Inside a robot's upper arm a 400 W motor drives the elbow by belt; this part holds the motor and allows 3 mm of belt adjustment along y. With the motor's axis as datum, the arm has a round recess 96 mm across and 13 mm deep, its floor pierced by an opening 64 mm wide for the motor, and four M5 threads at x = ±38, y = ±13. The motor weighs 1.6 kg and has a 60 mm frame, a 50 mm pilot and four M5 fixings on a 70 mm circle. Belt pull peaks near 150 N, a technician must be able to tension the belt with a spring balance, and we build 1,500 arms a year.

A flat plate bridges the opening, laser cut from 4.76 mm steel and zinc plated. That thickness gives the motor's M5 screws six pitches of thread.

The outline is 90 x 64 mm with 22 mm corners. The corners matter: they reach 47.1 mm from the centre, or 47.7 mm with the plate slid fully to one side, inside the recess's 48 mm. With 10 mm corners they would reach 51 mm and the plate would not go in.

Four slots, 5.5 mm wide and 3 mm longer than that, run along the belt's pull. Between the two slots on each side is a 5 mm hole for the spring balance's hook. Pulling at both holes, level with the motor's axis, draws the plate back without twisting it.

The 50.5 mm centre hole takes the motor's pilot.

CAD program (build123d, mm):

```python
"""J3 motor plate."""

import math
from collections import namedtuple
from functools import cache
from build123d import *

ELBOW_OFFSET = 50
CLEARANCE = {3: 3.4, 4: 4.5, 5: 5.5, 6: 6.6, 8: 9}
SLOT = 3
LASER_PLAY = 0.5
PULL_HOLE = 5
Motor = namedtuple("Motor", "name watts frame flange pilot pcd m shaft reach stator brake encoder grams")
M750 = Motor("750 W motor", 750, 80, 8, 70, 90, 6, 19, 35, 62, 28, 38, 3000)
M400 = Motor("400 W motor", 400, 60, 7, 50, 70, 5, 14, 23.5, 62, 30, 28, 1600)
M100 = Motor("100 W motor", 100, 40, 5, 30, 46, 3, 8, 25, 50, 24, 27, 630)
Belt = namedtuple("Belt", "pitch width teeth driven driver")
BELT = {"J1": Belt(5, 12, 73, 40, 32), "J3": Belt(5, 9, 93, 25, 20), "J4": Belt(5, 9, 47, 32, 20), "J5": Belt(3, 6, 94, 24, 24), "J6": Belt(3, 6, 124, 24, 24)}
BAY_OPEN = 43
BOTTOM_RECESS = 202
BOTTOM_HALF = 58
BOTTOM_END = 142
BAY_SCREWS = [(x, y) for x in (-53, 53) for y in (113, 129)]
HOOD_POSTS = [(-14, 134), (14, 134)]
AIR_THREAD = 12
PANEL = (114, 36)
PANEL_THICK = 1.52
PANEL_POSTS = [(-52, 0), (52, 0)]
PANEL_PITCHES, PANEL_ROWS = (23, 18), (("Hand", "J6", "J5", "J4"), ("J1", "J2", "J3"))
PANEL_PLUGS = {name: ((1.5 - k) * PANEL_PITCHES[0], (row - 0.5) * PANEL_PITCHES[1]) for row, names in enumerate(PANEL_ROWS) for k, name in enumerate(names)}
PANEL_COUPLING = (18, 10, 16, 4)
PANEL_PLAY = 0.4
BATTERY_BOARD = (54, 46)
BOARD_THICK = 1.6
SADDLE = (27, 15, 12, 57)
SADDLE_SCREWS = 23
J3_PLATE_SCREWS = [(x, z) for x in (-38, 38) for z in (-13, 13)]
ELBOW_SHELF_SCREWS = [(y, z) for y in (-28, 28) for z in (-12, 9)]
ELBOW_SADDLE = 51
J4_SADDLE = -36
BRIDGE_HALF = 45
BRIDGE_THICK = 3.04
PLATE = (115, 72)
PLATE_HOLE = (34, 14)
PLATE_SCREWS = [(x, y) for x in (-53, 53) for y in (-31, 31)]
WRIST_PLATE_SCREWS = [(x, z) for x in (-13, 13) for z in (-29, 29)]
HAND_BOARD, HAND_BOARD_AT, AIR_OUTLETS = (42, 40), -25, [(10, 10), (10, -10)]  # on the bottom plate
HAND_SOCKETS = [(38, -18.5), (38, 18.5)]
HAND_THREAD = 8
MOTOR_PLATE = {"J1": 6.35, "J3": 4.76, "J4": 3.04, "Wrist": 3.04}
BOTTOM_THICK, TOP_THICK, UNDER_THICK = 2.28, 1.52, 3.04
COUPLINGS = {"Motor coupling": (18, 10), "Forearm coupling": (22, 18)}
CUT = Mode.SUBTRACT


def polar(pcd, n, start=0, centre=(0, 0)):
    turns = [math.radians(start + k * 360 / n) for k in range(n)]
    return [(centre[0] + pcd / 2 * math.cos(t), centre[1] + pcd / 2 * math.sin(t)) for t in turns]


def coupling_screws(name):
    return polar(COUPLINGS[name][0] + 8, 2)


def shifted(points, du, dv):
    return [(u + du, v + dv) for u, v in points]


def rounded(u, v, radius):
    with BuildSketch() as sketch:
        with Locations((sum(u) / 2, sum(v) / 2)):
            RectangleRounded(abs(u[1] - u[0]), abs(v[1] - v[0]), radius)
    return sketch.sketch


def pitch_radius(belt, teeth):
    return teeth * belt.pitch / (2 * math.pi)


def span(belt):
    """The distance between the pulleys at which the belt is taut."""
    big, small = pitch_radius(belt, belt.driven), pitch_radius(belt, belt.driver)
    centres = 100
    for _ in range(20):
        slant = math.asin((big - small) / centres)
        centres = (belt.teeth * belt.pitch - big * (math.pi + 2 * slant) - small * (math.pi - 2 * slant)) / (2 * math.cos(slant))
    return centres


J1_MOTOR = span(BELT["J1"])
J4_MOTOR = ELBOW_OFFSET - span(BELT["J4"])


def corners(size, inset=4):
    return [(u * (size[0] / 2 - inset), v * (size[1] / 2 - inset)) for u in (-1, 1) for v in (-1, 1)]


BOTTOM_SCREWS = polar(187, 6) + [(-50.5, 130), (50.5, 130)]
BOTTOM_SCREWS = [p for p in BOTTOM_SCREWS if not 60 < p[1] < 100]


def keyhole(d, half, reach):
    with BuildSketch() as sketch:
        Circle(d / 2)
        add(rounded((-half, half), (0, reach), 10))
    return sketch.sketch


BRIDGE_SCREWS = [(ELBOW_SADDLE, -BRIDGE_HALF), (ELBOW_SADDLE, BRIDGE_HALF)]
Flat = namedtuple("Flat", "thick outline holes slots threads", defaults=((), (), ()))
HAND_BOARD_SCREWS = shifted(corners(HAND_BOARD), HAND_BOARD_AT, 0)


def centred(size, radius):
    with BuildSketch() as sketch:
        Rectangle(*size)
        if radius:
            fillet(sketch.vertices(), radius)
    return sketch.sketch


def motor_plate(thick, outline, motor, screws, m, turn, threads=()):
    """A spring balance pulls it by two holes, each between two slots; J1's is pulled by its posts."""
    pairs = [] if threads else [screws[:2], screws[2:]] if turn else [screws[::2], screws[1::2]]
    pulls = [([((a[0] + b[0]) / 2, (a[1] + b[1]) / 2)], PULL_HOLE) for a, b in pairs]
    return Flat(thick, outline, [([(0, 0)], motor.pilot + LASER_PLAY), *pulls], [(screws, CLEARANCE[m], turn)], [(polar(motor.pcd, 4, 45), motor.m), *threads])


@cache
def flats():
    with BuildSketch() as tee:
        add(rounded((1 - BAY_OPEN, BAY_OPEN - 1), (-42, 30), 6))
        add(rounded((-61, 61), (104 - J1_MOTOR, 140 - J1_MOTOR), 4))
    with BuildSketch() as panel:
        add(centred(PANEL, 3))
        with Locations(*PANEL_PLUGS.values()):
            Rectangle(PANEL_COUPLING[0] + PANEL_PLAY, PANEL_COUPLING[1] + PANEL_PLAY, mode=CUT)
    with BuildSketch() as bridge:
        add(rounded((-7, 7), (-20, 20), 3))
        add(rounded((J4_SADDLE, ELBOW_SADDLE), (-9, 9), 1))
        add(rounded((J4_SADDLE - SADDLE[2] / 2, J4_SADDLE + SADDLE[2] / 2), (-SADDLE[3] / 2, SADDLE[3] / 2), 3))
        add(rounded((ELBOW_SADDLE - 6.5, ELBOW_SADDLE + 6.5), (-BRIDGE_HALF - 6, BRIDGE_HALF + 6), 3))
    bridge_threads = [*[(polar(2 * SADDLE_SCREWS, 2, 90, (x, 0)), 4) for x in (ELBOW_SADDLE, J4_SADDLE)], ([(v, u) for u, v in coupling_screws("Forearm coupling")], 3)]
    return {
        "Plug panel": Flat(PANEL_THICK, panel.sketch, [(PANEL_POSTS, CLEARANCE[4])]),
        "Harness bridge": Flat(BRIDGE_THICK, bridge.sketch, [(BRIDGE_SCREWS, CLEARANCE[4])], (), bridge_threads),
        "Bottom plate": Flat(BOTTOM_THICK, keyhole(BOTTOM_RECESS - 1, BOTTOM_HALF - 0.5, BOTTOM_END - 0.5), [(BOTTOM_SCREWS, CLEARANCE[4])]),
        "J1 motor plate": motor_plate(MOTOR_PLATE["J1"], tee.sketch, M750, shifted(BAY_SCREWS, 0, -J1_MOTOR), 5, 90, [(shifted(HOOD_POSTS, 0, -J1_MOTOR), 4)]),
        "J3 motor plate": motor_plate(MOTOR_PLATE["J3"], centred((90, 64), 22), M400, J3_PLATE_SCREWS, 5, 90),
        "J4 motor plate": motor_plate(MOTOR_PLATE["J4"], centred((70, 42), 4), M100, shifted(ELBOW_SHELF_SCREWS, 0, -J4_MOTOR), 4, 90),
        "Wrist motor plate": motor_plate(MOTOR_PLATE["Wrist"], centred((42, 70), 4), M100, WRIST_PLATE_SCREWS, 4, 0),
        "Forearm top plate": Flat(TOP_THICK, centred(PLATE, 2), [(PLATE_SCREWS, CLEARANCE[3]), ([(PLATE_HOLE[0], 0)], PLATE_HOLE[1])]),
        "Forearm bottom plate": Flat(UNDER_THICK, centred(PLATE, 2), [(PLATE_SCREWS, CLEARANCE[3]), (HAND_SOCKETS, HAND_THREAD + LASER_PLAY), (AIR_OUTLETS, AIR_THREAD + LASER_PLAY)], (), [(HAND_BOARD_SCREWS, 3)]),
        "Battery board": Flat(BOARD_THICK, centred(BATTERY_BOARD, 2), [(corners(BATTERY_BOARD), 3.2)]),
        "Hand board": Flat(BOARD_THICK, centred(HAND_BOARD, 2), [(corners(HAND_BOARD), 3.2)]),
    }


def pierced(flat, threads=True):
    with BuildSketch() as sketch:
        add(flat.outline)
        for points, d in [*flat.holes, *flat.threads * threads]:
            with Locations(*points):
                Circle(d / 2, mode=CUT)
        for points, width, turn in flat.slots:
            with Locations(*points):
                SlotCenterToCenter(SLOT, width, turn, mode=CUT)
    return sketch.sketch


def plate(name):
    with BuildPart() as part:
        extrude(pierced(flats()[name]), amount=flats()[name].thick)
    return part.part


@cache
def make_j3_motor_plate():
    return plate("J3 motor plate")


result = make_j3_motor_plate()
```
